Clear plastic tunnels are screwed to the tubular frame of a safety fence, and the screws must stay tight without crushing anything. Each M8 screw passes through a steel tube 30 mm across with walls of only 1.5 mm, then through the 4 mm plastic. All these holes are 13 mm. A 16 mm washer lies under the screw's head, on the tube, and a 24 mm washer under the nut, on the plastic. The screws are tightened to 12 N m.

Find a way to carry the clamping force. There are eight such screws in a cell, so 1,600 places a year. The hall is dry, but the screws are undone whenever the tunnel is taken off for cleaning.

The force should go from washer to washer through steel, so I put a spacer in the hole. Its length is the whole stack, 30 + 4 = 34 mm. The plastic is then held but not squeezed, and it cannot creep and let the screw go slack.

The outside is 12 mm, which drops into the 13 mm hole and allows for holes that do not quite line up. The inside is 9 mm, for the M8 screw. Both washers are wider than the hole, so they hold the tube and the plastic as well.

At 12 N m the screw pulls with about 12 / (0.2 x 0.008) = 7.5 kN. On a ring of 49 mm² that is 150 MPa, less than half the yield strength of S355.

Precision tube comes in this size, so the part is only sawn to length and zinc plated. The length is the one dimension to watch.

The part in CadQuery (millimetres):

```python
"""Crush sleeve 34."""

import cadquery as cq

TUBE = 30
SLEEVE = 12
SLEEVE_WALL = 1.5
TUNNEL_WALL = 4

length = TUBE + TUNNEL_WALL

result = (
    cq.Workplane("XY")
    .circle(SLEEVE / 2)
    .circle(SLEEVE / 2 - SLEEVE_WALL)
    .extrude(length)
)
```
